A small robot's tail is three identical links bolted end to end, so three are needed a year. The first bolts to a flat clip on the tail servo and the second to the first, each joint being two flat faces with four M2 screws on a 16 mm circle round the tail's centre line, and the joints 80 mm apart; the third turns crosswise, bolts on by its middle with the same pattern, and ends the tail as an open fork. The screws of the first two joints are driven with a straight 1.5 mm hex key along the tail, leads may need to pass through, and the tip can be pushed up or down with 6 N, 202 mm beyond the first joint.

A solid bar would leave no way to reach the screws, so the link is a wide U, 80 mm long, with a 4 mm leg at each end. Both legs carry the same holes. The key passes through the far leg's empty holes to tighten the near one. Set crosswise, the same U is the fork. It is printed in PA12 powder, which needs no tooling for three pieces.

The web is 26 mm wide and 3 mm thick, with a 1.6 mm rib along each edge, 7 mm high overall. In the first link, 16 mm short of its middle, the tip's 6 N gives about 1.1 N m. The holes there leave 15.2 mm of web: flat, it would see 47 MPa, right at the nylon's strength; with the ribs it sees about 30.

The inner corners are blended at 12 mm, and an 8 mm wide window through each lets leads pass.

CAD program (CadQuery, mm):

```python
"""Tail link."""

import cadquery as cq

M2_HOLE = 2.4
PITCH = 8
KIT_BORE = 8
KIT_WALL = 3
DIAMOND = [(PITCH, 0), (0, PITCH), (0, -PITCH), (-PITCH, 0)]  # each joint: four M2 on a 16 mm circle
LINK_L, LINK_W, LINK_LEG, LINK_RIB_H, LINK_RIB = 80, 26, 4, 7, 1.6
LINK_CORNER, LINK_EYE_Z, LINK_END_R = 11, 30, 11.5
LINK_TAPER_Z, LINK_SLOT_X, LINK_BLEND = 16, 25.5, 12


def kit_holes():
    """The pattern in both legs: a bore with four M2 holes round it."""
    return cq.Sketch().circle(KIT_BORE / 2).push(DIAMOND).circle(M2_HOLE / 2)


def make_tail_link():
    """Wide U-bracket with a rib along each edge; its web lies on z = 0. In the first two links the tail's centre line runs along x at z = 30."""
    half, inside, tip = LINK_L / 2, LINK_L / 2 - LINK_LEG, LINK_EYE_Z + LINK_END_R

    def trough(x, z, corner):
        return [(-x, tip), (-x, z + corner), (corner - x, z), (x - corner, z), (x, z + corner), (x, tip)]

    link = (
        cq.Workplane("YZ")
        .moveTo(-LINK_END_R, LINK_EYE_Z)
        .lineTo(-LINK_W / 2, LINK_TAPER_Z)
        .lineTo(-LINK_W / 2, 0)
        .lineTo(LINK_W / 2, 0)
        .lineTo(LINK_W / 2, LINK_TAPER_Z)
        .lineTo(LINK_END_R, LINK_EYE_Z)
        .threePointArc((0, tip), (-LINK_END_R, LINK_EYE_Z))
        .close()
        .extrude(half, both=True)
        .faces("<Z")
        .edges("|Y")
        .chamfer(LINK_CORNER)
    )
    bores = cq.Workplane("YZ", origin=(0, 0, LINK_EYE_Z)).placeSketch(kit_holes()).extrude(half, both=True)
    link = link.cut(bores)

    for floor, corner, width in ((LINK_RIB_H, LINK_CORNER, LINK_W), (KIT_WALL, LINK_CORNER - 2, LINK_W - 2 * LINK_RIB)):
        hollow = (
            cq.Workplane("XZ")
            .polyline(trough(inside, floor, corner))
            .close()
            .extrude(width / 2, both=True)
            .edges("|Y")
            .edges("not >Z")
            .fillet(LINK_BLEND)
        )
        link = link.cut(hollow)

    web_holes = (
        cq.Workplane("XY")
        .center(-PITCH, 0)
        .rarray(PITCH, 2 * PITCH, 5, 2)
        .circle(M2_HOLE / 2)
        .pushPoints([(0, 0), (2 * PITCH, 0)])
        .circle(M2_HOLE / 2)
        .extrude(LINK_RIB_H)
    )
    horn_holes = (
        cq.Workplane("XY", origin=(2 * PITCH, 0, 0))
        .circle(2.25)
        .polarArray(PITCH, 45, 360, 4)
        .circle(M2_HOLE / 2)
        .extrude(LINK_RIB_H)
    )
    slots = (
        cq.Workplane("XY")
        .pushPoints([(-2 * PITCH, 0), (0, 0)])
        .rect(8, 6)
        .pushPoints([(-LINK_SLOT_X, 0), (LINK_SLOT_X, 0)])
        .rect(3, 7)
        .extrude(LINK_RIB_H)
    )
    link = link.cut(web_holes).cut(horn_holes).cut(slots)

    # a window for leads in each corner
    window = cq.Workplane("XY", origin=(0, 0, 4.5)).box(LINK_L, 8, 6.5, centered=(True, True, False))
    return link.cut(window)


result = make_tail_link()
```
